We need a panel that closes one side of a drone's hub against dust and fingers. It stands upright between two 2 mm plates whose facing sides are 48 mm apart.

Datum: the middle of the panel's length. Both plates have a slot at 40 mm either side of it, 1.7 mm wide and 13.7 mm long over its round ends. The arm roots at either side leave 142 mm of length.

The panel carries no flight load. It is trapped when the upper plate is lowered on, and that plate has to find all the panels' tabs at once. Power electronics sit behind it. The aircraft works outdoors. 500 a year.

With no load to carry, the panel can be light and should not conduct beside the power electronics. Phenolic laminate of 1.5 mm does both, and is routed from sheet without further finish.

It is 141 mm long, just inside the arm roots. The body is 47.8 mm high, so the plates close on their spacers and not on the panel. Two 12 mm tabs on each long edge enter the slots with 0.2 mm of play in thickness and end just short of flush with the plates' outer faces.

Their corners are cut back by 0.8 mm, which helps the upper plate find every tab along its length. Across the thickness a tab has only 0.1 mm to either side, and in the lower slots alone the panel can lean by about 5 mm at the top. A comb fixture therefore holds all the panels upright while the upper plate goes on. A router leaves a radius in an inner corner, and that would hold the shoulder off the plate, so each tab root has a relief of 1.2 mm radius.

By itself the panel would keep out fingers but not dust: the eight reliefs leave openings 2.4 mm wide and 1.2 mm deep, and there is a gap of 0.2 mm in height and of half a millimetre or more at each end. The slots too stay open round each tab, by 0.1 mm at either side and 0.85 mm at each end, and would let dust in through the plates. Once the upper plate is screwed down, a 3 mm bead of neutral-cure silicone is therefore run round the panel's outer face and pressed into the reliefs, and the four slots are smeared over with it on the plates' outer faces. This kind gives off no acetic acid, which would corrode the electronics. Whoever lifts the upper plate later has to cut the silicone first, and renew it afterwards.

The part in CadQuery (millimetres):

```python
"""Hub wall, drawn lying flat: x runs along its length from the middle, y is up when it stands in the hub."""

import cadquery as cq

PLATE_T = 2
PANEL_T = 1.5
HUB_GAP = 48
WALL_L = 141
WALL_TABS = (-40, 40)
TAB_L, TAB_PLAY, TAB_TAPER, RELIEF_R = 12, 0.2, 0.8, 1.2  # silicone seals reliefs, gaps and slots once the hub is screwed together


def tabbed_panel(left, right, height, tabs):
    """A panel that stands between two plates; each tab has a tapered end and a relief at its root."""
    shoulder = (height - TAB_PLAY) / 2
    tip = shoulder + PLATE_T
    half = TAB_L / 2
    panel = cq.Workplane("XY").moveTo(left, 0).lineTo(left, shoulder)
    for t in tabs:
        panel = (
            panel.lineTo(t - half - 2 * RELIEF_R, shoulder)
            .threePointArc((t - half - RELIEF_R, shoulder - RELIEF_R), (t - half, shoulder))
            .lineTo(t - half, tip - TAB_TAPER)
            .lineTo(t - half + TAB_TAPER, tip)
            .lineTo(t + half - TAB_TAPER, tip)
            .lineTo(t + half, tip - TAB_TAPER)
            .lineTo(t + half, shoulder)
            .threePointArc((t + half + RELIEF_R, shoulder - RELIEF_R), (t + half + 2 * RELIEF_R, shoulder))
        )
    upper = panel.lineTo(right, shoulder).lineTo(right, 0).close().extrude(PANEL_T)
    return upper.union(upper.mirror("XZ"))


wall = tabbed_panel(-WALL_L / 2, WALL_L / 2, HUB_GAP, WALL_TABS)

result = wall
```
